On a small perching quadcopter this piece carries the wall gripper above the flight board. Heights count from the piece's underside. The frame's four 4 mm spigots, on a 20 mm square, rise 1 mm above it, and 2 mm tapping screws come up through them to a height of 7 mm. Round each spigot, under the piece, lies a soft silicone washer 6.4 mm wide, which the piece squeezes from 1 to 0.85 mm to hold the flight board. A 2 mm carbon rod slides upright on the centre line. At 31.5 mm up, a foam ring of 13 mm is bonded on, and the rod's head rests there. Around the rod, a spring of 5.4 mm inside and 6.2 mm outside pushes up from a seat at 2.5 mm and is 27 mm long at rest. The seat's sleeve tops out at 4.5 mm and must be stopped after 15 mm of travel. The wall pushes down with up to 70 N and pulls up with 10 N. The piece must pass a 44 mm hatch. Ten are made a year.

Four screw points, a guide and a platform in the open air call for a small tower. In PA12 powder it prints in one piece, upright, and ten a year need no tooling.

The rod's guide is a 4.6 mm tube that hangs inside the spring. Its lower end is 19.5 mm up, so it is also the travel stop, and it is 12 mm long. Drilled to 2.1 mm, it lets the rod tilt by only about 0.5 degrees. A 13 x 2 mm disc on top carries the foam, and the spring bears under it.

Four legs, 1.4 mm thick, lead from the disc to posts 9 mm high. At 70 N each leg carries about 19 N along its slope, or 5 MPa. The spigot sockets are 4.6 mm wide, which takes up the scatter of two printed patterns, and 1 mm deep, so the load lands on the spigots. The screws cut their threads in 1.6 mm pilots.

The part in CadQuery (millimetres):

```python
"""Saddle."""

from math import sqrt
import cadquery as cq

WALL = 0.8  # thinnest printed wall
PLAY = 0.3  # of a guide, pilot or bonded socket that is left as printed
LEAD_IN = 0.3
ARMS = (225, 135, 315, 45)  # directions of the legs, in degrees
SCREW_L = 12
SCREW_CLEAR = 2.4  # ISO 273 medium
SCREW_PILOT = 1.6
BOARD_T = 0.8
STACK = 20
STACK_Z = 22
STACK_SCREW_Z = 19.5
SPIGOT_D = SCREW_CLEAR + 2 * WALL
SPIGOT_PILOT = 1  # it goes on into the saddle's foot
SPIGOT_SOCKET = SPIGOT_D + 2 * PLAY  # all four go in at once, with both patterns as printed
WASHER_D = 6.4
WASHER_SQUEEZED = 0.85
BOARD_Z = STACK_Z + WASHER_SQUEEZED
BOARD_TOP = BOARD_Z + BOARD_T
SADDLE_Z = BOARD_TOP + WASHER_SQUEEZED
SADDLE_TOP = 56
SADDLE_T = 2
REBOUND = 15
REBOUND_ROD_D = 2
REBOUND_GUIDE = REBOUND_ROD_D + 0.1
GUIDE_TUBE_D = 4.6  # it hangs inside the rebound spring
SEAT = (6.5, 1, GUIDE_TUBE_D, 3)  # flange, its thickness, sleeve, height
SEAT_Z = 26
GUIDE_Z = SEAT_Z + SEAT[3] + REBOUND
FOAM_JOINT = (13, 4.5, 6)  # outside, bore, free height; firm foam, which the rebound spring squeezes by 0.4
REBOUND_SPRING = (0.4, 6.2, 10, 37, SADDLE_TOP - SADDLE_T - SEAT_Z - SEAT[1], "closed")  # 1.3 to 3.3 N

guide, top, foot = GUIDE_Z - SADDLE_Z, SADDLE_TOP - SADDLE_Z, SCREW_L + 2 - SADDLE_Z + STACK_SCREW_Z
out, rim = STACK / sqrt(2), FOAM_JOINT[0] / 2

saddle = (
    cq.Workplane("XY", origin=(0, 0, guide))
    .circle(GUIDE_TUBE_D / 2)
    .extrude(top - guide)
    .faces("<Z")
    .edges()
    .chamfer(LEAD_IN)
)
# the foam joint lies on it and the rebound spring bears under it
saddle = saddle.union(cq.Workplane("XY", origin=(0, 0, top - SADDLE_T)).circle(rim).extrude(SADDLE_T))

leg = (
    cq.Workplane("XZ")
    .polyline([
        (out - 2.2, foot - 1),
        (out + 1, foot - 1),
        (out + 1, foot),
        (rim - 0.1, top - SADDLE_T),
        (REBOUND_SPRING[1] / 2 + 0.4, top - SADDLE_T),
    ])
    .close()
    .extrude(0.7, both=True)
)
for turn in ARMS:  # legs
    saddle = saddle.union(leg.rotate((0, 0, 0), (0, 0, 1), turn))

feet = cq.Workplane("XY").rarray(STACK, STACK, 2, 2)
saddle = (
    saddle
    .union(feet.circle(WASHER_D / 2).extrude(SPIGOT_PILOT + WALL))
    .union(feet.circle(2.3).extrude(foot))
    .cut(feet.circle(SPIGOT_SOCKET / 2).extrude(SPIGOT_PILOT))
    .cut(feet.circle(SCREW_PILOT / 2).extrude(foot - 1))
    .cut(cq.Workplane("XY").circle(REBOUND_GUIDE / 2).extrude(top + 1))
)

result = saddle
```
